Background: the wrist of a rehabilitation glove closes with two overlapping strips. This is the outer one, which a carer pulls shut with one hand.

Requirements, from the middle of the wrist at side-seam level:
- Sewn to the glove's back at the little-finger side, about 33 mm out, where the seam leans 3.5 degrees outward toward the hand.
- Passes under an inner strip whose outer face lies 26 mm below the datum and whose corner has an outer radius of 19 mm.
- Carries a hook tape 20 mm across, 40 mm along the forearm and 1.5 mm thick, centred under the wrist, facing the inner strip.
- Leaves something to take hold of beyond the tape.
- Lies under a closing band 45 mm wide.
- Opened and closed twice a day; hand washed.
- One per glove, 30,000 a year.

A flat strip of 2 mm neoprene does this job, die-cut and sewn along one edge. It is 45 mm wide, to match the band that covers it.

From the seam it drops, turns under the wrist and crosses with its inner face 27.5 mm below the datum. That leaves exactly the tape's 1.5 mm between it and the inner strip. Its corner has an inner radius of 19 mm, so it lies round the strip beneath without a fold.

It runs on about 15 mm past the middle of the wrist, while the tape ends at 10 mm. The end is cut on a slant of 14.5 degrees. On the elbow side it only just covers the tape; on the hand side it stands about 11 mm beyond it, and this free corner is what the carer pulls.

The model, in build123d:

```python
"""Cuff flap."""

import math
from build123d import *

CLOTH = 2  # thickness of the neoprene
PATCH_T = 1.5
BAND_W, BAND_T = 45, 1.5  # back-to-back hook and loop, which closes on itself
BAND_HALF, BAND_TAPER, BAND_SKEW = 33.6, 9, 5.5  # each side leans out toward the knuckles, and both toward the thumb
BAND_DEEP, BAND_RADII = 60, (13, 21)  # to its inner end; over the back of the wrist, where the glove's air tubes run, and round the palm side
BAND_ENDS = (10, -20)  # the inner end passes the middle, the outer runs up the far side: they lap by 75 mm
CUFF_DEEP, CUFF_RADIUS, CUFF_TONGUE, FLAP_END = 24, 17, -4, 15
PAST = -8  # each side of a wrap is drawn on past the middle, and trimmed there


def wraps():
    """The strips round the wrist: each one's thickness, and its runs as (side, middle line as (out, up), radii of its corners)."""
    side, floor, corner = BAND_HALF - CLOTH / 2, -CUFF_DEEP - CLOTH / 2, CUFF_RADIUS + CLOTH / 2
    flap = floor - CLOTH - PATCH_T
    out, top, low = BAND_HALF + BAND_T / 2, BAND_T / 2, -BAND_DEEP - BAND_T / 2
    upper, lower = (radius + BAND_T / 2 for radius in BAND_RADII)
    lap = BAND_T + 0.1
    return {
        "Cuff": (CLOTH, [(-1, [(side, 0), (side, floor), (PAST, floor)], [corner]), (1, [(PAST, floor), (side - CLOTH, floor), (side - CLOTH, CUFF_TONGUE)], [corner])]),
        "Cuff flap": (CLOTH, [(-1, [(FLAP_END, flap), (PAST, flap)], []), (1, [(PAST, flap), (side, flap), (side, 0)], [corner + CLOTH])]),
        "Wrist band": (BAND_T, [(-1, [(BAND_ENDS[0], low), (PAST, low)], []),
                                (1, [(PAST, low), (out, low), (out, top), (PAST, top)], [lower, upper]),
                                (-1, [(PAST, top), (out, top), (out, low - lap), (PAST, low - lap)], [upper, lower]),
                                (1, [(PAST, low - lap), (out + lap, low - lap), (out + lap, BAND_ENDS[1])], [lower + lap])]),
    }


def wrap_taper(name, side):
    """The band lies square to the wrist, the cuff and its flap square to the hand."""
    return BAND_TAPER - (0 if name == "Wrist band" else side * BAND_SKEW)


name = "Cuff flap"

thick, runs = wraps()[name]
with BuildPart() as strip:
    for side, line, radii in runs:
        lean = math.tan(math.radians(wrap_taper(name, side)))
        section = Plane((0, 0, 0), x_dir=(side, -lean, 0), z_dir=(-lean, -side, 0))
        with BuildLine(section.offset(-BAND_W), mode=Mode.PRIVATE) as middle:
            FilletPolyline(*line, radius=radii) if radii else Line(*line)
        half = Solid.make_box(2 * BAND_HALF, BAND_W, 4 * BAND_DEEP, Plane(((side - 1) * BAND_HALF, -BAND_W / 2, -2 * BAND_DEEP)))
        for edge in middle.edges():
            thicken((Face.extrude(edge, section.z_dir * 2 * BAND_W) & half).face(), amount=thick / 2, both=True)

result = strip.part
```
